The camera lift of a pipe crawler is a removable frame with two side rails, and this part ties the rails' rear ends to the body. Taking the part's own axis as datum, it lies across a slot in the deck that is 12.2 mm wide with its floor 4 mm below the axis; two M3 screws go down through that floor, 6 mm either side of the middle, into threads that begin 7 mm below the axis. The rails' inner faces stand 34.4 mm from the middle, each with a 5.5 mm hole on the axis for an M5 screw. When the lift slides off, its arm passes 6.5 mm above the axis. A hand on the camera can pull the part upward with 220 N. It lives in sewage, and 300 are made yearly.

The slot and the passing arm leave room for a 12 mm round bar: 0.1 mm free on each side and 0.5 mm under the arm. I turn it from stainless 303, which cuts well and needs no coating in threads that are opened at every lift change.

It is 68.7 mm long, within 0.05 mm either way. At 68.8 mm its ends would meet both rails. That would leave the rails no play as they slide past the ends at a lift change, and a bar turned slightly long would jam them. The shorter bar gives them 0.1 mm of play in all, and 0.05 mm when it is at its longest; the M5 screws then draw the rails up to the ends. Each end has an M5 thread 8.2 mm deep. A flat milled 4 mm below the axis rests on the slot's floor and stops the bar from turning while the end screws are tightened.

The 220 N pull is shared by two M3 screws, 110 N each, which is small for that size. Their heads sink into counterbores 3.8 mm deep, so nothing stands above the bar's crown where the arm passes. The ends have 0.5 mm chamfers.

CAD program (FreeCAD, mm):

```python
"""Cross bar. Its axis is Z, with the middle at the origin; +Y is up."""

import FreeCAD as App
import Part
from FreeCAD import Vector

BAR_D = 12
BAR_FLAT = 4
BAR_SCREW_X = 6
RAIL_X = 34.4
RAIL_GAP = 0.05  # free at each end, so that the rails slide past; length 68.7 +/- 0.05
THREAD = {2: 0.4, 2.5: 0.45, 3: 0.5, 4: 0.7, 5: 0.8, 6: 1, 8: 1.25}
CLEAR = {2: 2.4, 2.5: 2.9, 3: 3.4, 4: 4.5, 5: 5.5}
CAP_HEAD = {2: 3.8, 2.5: 4.5, 3: 5.5, 4: 7}


def tap(mouth, down, m, depth):
    """A blind metric thread; it is drilled two pitches deeper, and ends in the drill's point."""
    core, end = m - THREAD[m], depth + 2 * THREAD[m]
    thread = Part.makeCylinder(m / 2, depth, mouth, down)
    drill = Part.makeCylinder(core / 2, end - depth, mouth + down * depth, down)
    point = Part.makeCone(core / 2, 0, 0.3 * core, mouth + down * end, down)
    return thread.multiFuse([drill, point])


def counterbore(mouth, down, m, head, depth):
    """For ISO 4762."""
    # Both cylinders start 1 above the mouth, and the screw's hole runs 1 past its depth
    start = mouth - down
    seat = Part.makeCylinder((CAP_HEAD[m] + 0.5) / 2, head + 1, start, down)
    return seat.fuse(Part.makeCylinder(CLEAR[m] / 2, depth + 2, start, down))


r, half = BAR_D / 2, RAIL_X - RAIL_GAP
bar = Part.makeCylinder(r, 2 * half, Vector(0, 0, -half))
bar = bar.makeChamfer(0.5, [e for e in bar.Edges if isinstance(e.Curve, Part.Circle)])
bar = bar.cut(Part.makeBox(BAR_D, r, 2 * half, Vector(-r, -BAR_FLAT - r, -half)))
for k in (-1, 1):
    bar = bar.cut(counterbore(Vector(0, r, k * BAR_SCREW_X), Vector(0, -1, 0), 3, 3.8, r + BAR_FLAT))
    bar = bar.cut(tap(Vector(0, 0, k * half), Vector(0, 0, -k), 5, 8.2))

result = bar.removeSplitter()
Part.show(result)
```
